The lining for a belt tensioner's damper is yours: 100,000 a year. It rubs dry in a bare aluminium drum of 48.4 mm bore, rocking back and forth with the arm, at -40 to 120 °C.

It sits on a sintered steel shoe whose curved wall runs from 21.5 to 23 mm radius, over ±50°, and is 7 mm high. Two grooves 1.5 mm wide and 12 mm apart pass right through the wall, parallel to the shoe's centre line. The shoe is pressed outward with 580 N in use and 790 N at most. A fixed lip beside it begins at ±57°.

At assembly the drum is lowered over the lining from the front, and the shoe may then sit up to 0.75 mm too far out. The drum's own lead-in is 0.4 mm. We'd like a friction coefficient near 0.15.

Moulding the band straight onto the shoe needs no glue or rivets: the plastic fills both grooves and wraps the ends of the wall, out to ±54°. That stays 3° clear of the lip on each side. The mould opens along the grooves, so the rubbing face needs no draft and stays parallel to the drum.

The band is 1.2 mm thick over the wall. Its front edge slopes back 0.6 mm, which with the drum's 0.4 mm makes 1 mm of lead-in, more than the shoe can stray. That leaves about 6.1 mm of rubbing height. Over a 39 mm chord, 580 N gives 2.4 MPa.

The material is PA6, and this is the weak point. Dry on aluminium it rubs at nearer 0.3 than 0.15, so the friction wish is missed. A grade with PTFE would be the first thing to try in the same mould, and heat ageing at 120 °C needs testing too.

The part in CadQuery (millimetres):

```python
"""Friction band. Moulded onto the shoe: into its two grooves and round the ends of its wall."""

import cadquery as cq

DRUM_D = 48.4
FOOT_R = 13.5
WING_R, WING_SPAN, BAND_SPAN = 21.5, 100, 108  # the shoe's wall: inner radius and span; the band's span is wider, as it wraps the wall's ends
SHOE_H, BAND_T = 7, 1.2  # height of the shoe's wall and of the band; the band's thickness over the wall
BAND_LEAD = 0.6
TOOTH_W, TOOTH_PITCH = 1.5, 12  # teeth that key the band to the shoe


def turned(span, *corners):
    """A part of a body of revolution about z, centred on +x, from corners (r, z)."""
    return (
        cq.Workplane("XZ")
        .polyline(corners)
        .close()
        .revolve(span, (0, 0, 0), (0, 1, 0))
        .rotate((0, 0, 0), (0, 0, 1), -span / 2)
    )


def make_damper_shoe():
    outer = DRUM_D / 2 - BAND_T
    teeth = (
        cq.Workplane("XY")
        .rarray(1, TOOTH_PITCH, 1, 2)
        .rect(2 * outer, TOOTH_W)
        .extrude(SHOE_H)
    )
    wall = turned(WING_SPAN, (FOOT_R, 0), (outer, 0), (outer, SHOE_H), (FOOT_R, SHOE_H))
    return wall.cut(teeth)


r = DRUM_D / 2
band = turned(
    BAND_SPAN,
    (WING_R, 0),
    (r, 0),
    (r, SHOE_H - 1.5 * BAND_LEAD),
    (r - BAND_LEAD, SHOE_H),
    (WING_R, SHOE_H),
).cut(make_damper_shoe())

result = band
```
